A toy tank that tumbles off walls and rights itself needs a light turret shell, 100,000 a year, to carry two hand-moved guns. From the machine-gun mount's axis and the deck under the turret, the main gun pivots 12.5 mm ahead and 10.4 mm up on 4 mm trunnions, 22.4 mm over their ends and backed from below by deck posts; its mantlet is 18 mm wide and 9.8 mm in radius, with a 0.6 mm spring washer each side, and it swings from 4° below level to 21° above, where the turret stops it against 30 N at the muzzle, 36 mm from the pivot. The mount's 22.7 mm foot turns 24.5 mm up, with a 5 mm peg ending 21 mm up and a 0.7 mm spring washer under the roof, while two 2.6 mm screws rise through deck pillars 13.5 mm behind and 11 mm to each side, with 5.45 mm sockets 9 mm up.

Weight this high works against righting, so the shell is ABS, injection moulded with 1.3 mm walls. Its sides lean 6°, which also frees it from the mould.

The gun goes in from below. Two cheeks 19.2 mm apart have slots 4.15 mm wide, open toward the deck, and the deck posts close them, so the trunnions need no screws or caps. The front is open up to the roof's edge to let the mantlet swing.

Upward, the mantlet's back edge meets a buffer 2 mm thick that hangs under the roof. It takes 30 × 36 / 9.2 ≈ 117 N, so it spans from cheek to cheek.

A raised ring thickens the roof to 2.8 mm under the machine gun, round a 5.35 mm hole. Two 5.2 mm bosses reach down from the roof into the pillar sockets, which locate the turret, and take the screws in 2.1 mm pilots. The hatch, vent, periscope hoods and rear bustle are for looks.

The part in CadQuery (millimetres):

```python
"""Turret. A shell whose slotted cheeks take the cannon's trunnions. The front points to -x; the machine-gun mount's axis is at x = -7.5, and the deck at z = 51."""

import math
import cadquery as cq

WALL = 1.5
TOP_WALL = 1.3  # deck and turret are light, so that the mass lies low
RIB = 1.2
DRAFT = 0.6  # degrees, on walls, ribs and bosses
RELIEF_DRAFT = 20  # degrees, on the hatch's handle and the periscope hoods
PLAY = 0.15
SLOPE = math.tan(math.radians(DRAFT))
AXLE_X = 57
HALF_W = 28
DECK_Z = 51
SCREW_L = 8
PILOT_D = 2.1
BOSS_D = 5.2
TURRET_SCREWS, TURRET_JOINT_Z = [(6, -11), (6, 11)], 60
ROOF_Z, TURRET_LEAN, SHOULDER_R, SKIRT_W, SKIRT_H = 74, 6, 3.4, 0.9, 1.4
TURRET_X, TURRET_HALF, FLANK_R, TURRET_FRONT_R, TURRET_REAR_R = -2, 22.4, 34.5, 10, 20
BUSTLE_FROM, BUSTLE_TO, BUSTLE_HALF, BUSTLE_R, BUSTLE_Z = 8, 27, 13.5, 5, 73.6
CAN_FROM, CAN_TO, CAN_Y, CAN_Z = 19, 24, 17, 61.5
CUPOLA_X, CUPOLA_Z, RING_D = -7.5, 75.5, 24.6
ROOF_HATCH, ROOF_HATCH_D, VENT, VENT_D = (9.5, -5), 9, (14, 5.5), 4.4
SCOPE_X, SCOPE_Y, SCOPE_L, SCOPE_W, SCOPE_TURN = -5, 14.6, 8, 3, 8
PEG_D = 5
PIVOT_X, PIVOT_Z, DROOP, ELEVATION = -20, 61.4, 4, 25
DRUM_R = 9.8
TRUNNION_D = 4
TRUNNION_Y = 11.2
CHEEK_Y = 9.6
CHEEK_TO = -14.5
BUFFER_T = 2
BUFFER_H = 3
RAISED = math.radians(ELEVATION - DROOP)
ROOF_EDGE_X = PIVOT_X + (DRUM_R + 0.2 - (ROOF_Z - WALL - PIVOT_Z) * math.cos(RAISED)) / math.sin(RAISED)  # clears the raised drum
SIDES = (-1, 1)


def post(x, y, d, root, tip, draft=DRAFT):
    """A round boss or core pin, d across at its tip and drafted toward its root."""
    height = abs(tip - root)
    root_r = d / 2 + math.tan(math.radians(draft)) * height
    cone = cq.Solid.makeCone(root_r, d / 2, height, cq.Vector(x, y, root), cq.Vector(0, 0, tip - root))
    return cq.Workplane(obj=cone)


def pilot(x, y, d, mouth, floor):
    """A cored hole for a tapping screw, d across half a screw's length in."""
    return post(x, y, d - 2 * SLOPE * (abs(floor - mouth) - SCREW_L / 2), mouth, floor)


def rib(x0, x1, y0, y1, root, tip, draft=DRAFT):
    """A block that has the given outline at its tip and is drafted toward its root."""
    grow = 2 * math.tan(math.radians(draft)) * abs(tip - root)
    return (
        cq.Workplane("XY", origin=((x0 + x1) / 2, (y0 + y1) / 2, root))
        .rect(abs(x1 - x0) + grow, abs(y1 - y0) + grow)
        .workplane(offset=tip - root)
        .rect(abs(x1 - x0), abs(y1 - y0))
        .loft(ruled=True)
    )


def turret_egg(foot, height, inset, lean):
    """The turret's egg-shaped plan, drawn up with leaning sides."""
    flank_y = FLANK_R - TURRET_HALF  # the flanks' centres lie this far across the middle
    ends = []
    for end, radius in zip(SIDES, (TURRET_FRONT_R, TURRET_REAR_R)):
        reach = math.sqrt((FLANK_R - radius) ** 2 - flank_y**2)
        scale = (FLANK_R - inset) / (FLANK_R - radius)
        tip_x = TURRET_X + end * (reach + radius - inset)
        ends.append((tip_x, TURRET_X + end * reach * scale, flank_y * (scale - 1)))
    (front_tip, front_x, front_y), (rear_tip, rear_x, rear_y) = ends
    return (
        cq.Workplane("XY", origin=(0, 0, foot))
        .moveTo(rear_x, -rear_y)
        .threePointArc((rear_tip, 0), (rear_x, rear_y))
        .threePointArc((TURRET_X, TURRET_HALF - inset), (front_x, front_y))
        .threePointArc((front_tip, 0), (front_x, -front_y))
        .threePointArc((TURRET_X, inset - TURRET_HALF), (rear_x, -rear_y))
        .close()
        .extrude(height, taper=lean)
    )


def turret_body(inset=0.0):
    """The turret's outer body: the egg with a rounded shoulder, and the bustle behind it with a can on each side."""
    foot = DECK_Z - 2 * inset
    egg = (
        turret_egg(foot, ROOF_Z - inset - foot, inset * (1 - 2 * math.tan(math.radians(TURRET_LEAN))), TURRET_LEAN)
        .faces(">Z")
        .edges()
        .fillet(SHOULDER_R - inset)
    )
    plan = (
        cq.Sketch()
        .rect(BUSTLE_TO - BUSTLE_FROM - 2 * inset, 2 * (BUSTLE_HALF - inset))
        .vertices()
        .fillet(BUSTLE_R - inset)
        .reset()
    )
    bustle = (
        cq.Workplane("XY", origin=((BUSTLE_FROM + BUSTLE_TO) / 2, 0, foot))
        .placeSketch(plan)
        .extrude(BUSTLE_Z - inset - foot, taper=2)
        .faces(">Z")
        .edges()
        .fillet(SHOULDER_R - 1 - inset)
    )
    cans = rib(CAN_FROM + inset, CAN_TO - inset, inset - CAN_Y, CAN_Y - inset, foot, CAN_Z - inset, 1)
    return bustle.union(egg).union(cans)


def embrasure():
    """The opening of the mantlet, up to the roof's edge."""
    lean = SLOPE * (ROOF_Z + 1 - PIVOT_Z)
    return rib(TURRET_X - FLANK_R, ROOF_EDGE_X - SLOPE * (WALL + 1), -CHEEK_Y + lean, CHEEK_Y - lean, DECK_Z - 1, ROOF_Z + 1)


# round-topped, drafted seats for the trunnions, open toward the deck
seat_r = (TRUNNION_D + PLAY) / 2
seat_h = PIVOT_Z - DECK_Z + 1
flare = seat_r + SLOPE * seat_h
seats = (
    cq.Workplane("XZ", origin=(PIVOT_X, 0, PIVOT_Z))
    .moveTo(-seat_r, 0)
    .threePointArc((0, seat_r), (seat_r, 0))
    .lineTo(flare, -seat_h)
    .lineTo(-flare, -seat_h)
    .close()
    .extrude(TRUNNION_Y + 1, both=True)
)

cheeks = [(CHEEK_Y - SLOPE * (z - PIVOT_Z), z) for z in (DECK_Z, ROOF_Z)] + [(TRUNNION_Y + 0.3, ROOF_Z), (TRUNNION_Y, DECK_Z)]
inside = (
    cq.Workplane("YZ")
    .polyline(cheeks)
    .close()
    .extrude(AXLE_X, both=True)
    .intersect(rib(TURRET_X - FLANK_R, CHEEK_TO, -HALF_W, HALF_W, ROOF_Z, DECK_Z))
    .mirror("XZ", union=True)
    .cut(seats)
)
x = PIVOT_X + DRUM_R * math.sin(RAISED) + SLOPE * BUFFER_H / 2
inside = inside.union(rib(x, x + BUFFER_T, -CHEEK_Y - 0.5, CHEEK_Y + 0.5, ROOF_Z, ROOF_Z - WALL - BUFFER_H))
for x, y in TURRET_SCREWS:
    inside = inside.union(post(x, y, BOSS_D, ROOF_Z, TURRET_JOINT_Z))

turret = (
    turret_body()
    .union(turret_egg(DECK_Z, SKIRT_H, -SKIRT_W, 45))  # blends into the deck
    .union(post(CUPOLA_X, 0, RING_D, ROOF_Z - 0.5, CUPOLA_Z))
    .union(post(*ROOF_HATCH, ROOF_HATCH_D, ROOF_Z - 1, ROOF_Z + 0.7))
    .union(rib(-RIB / 2, RIB / 2, -2, 2, ROOF_Z, CUPOLA_Z - 0.1, RELIEF_DRAFT).translate((*ROOF_HATCH, 0)))  # the hatch's handle
    .union(post(*VENT, VENT_D, ROOF_Z - 1, CUPOLA_Z - 0.1))
)
for side in SIDES:  # periscope hoods
    hood = rib(-SCOPE_L / 2, SCOPE_L / 2, -SCOPE_W / 2, SCOPE_W / 2, ROOF_Z - 0.6, ROOF_Z + 0.8, RELIEF_DRAFT)
    turret = turret.union(hood.rotate((0, 0, 0), (0, 0, 1), side * SCOPE_TURN).translate((SCOPE_X, side * SCOPE_Y, 0)))
peg_hole = (
    cq.Workplane("XY", origin=(CUPOLA_X, 0, ROOF_Z - WALL))
    .circle((PEG_D + 0.35) / 2)
    .extrude(CUPOLA_Z - ROOF_Z + WALL)
)
turret = (
    turret.cut(turret_body(TOP_WALL))
    .cut(embrasure())
    .union(inside.intersect(turret_body(WALL / 2)))
    .cut(peg_hole)
)
for x, y in TURRET_SCREWS:
    turret = turret.cut(pilot(x, y, PILOT_D, TURRET_JOINT_Z, ROOF_Z - WALL - 0.5))

result = turret
```
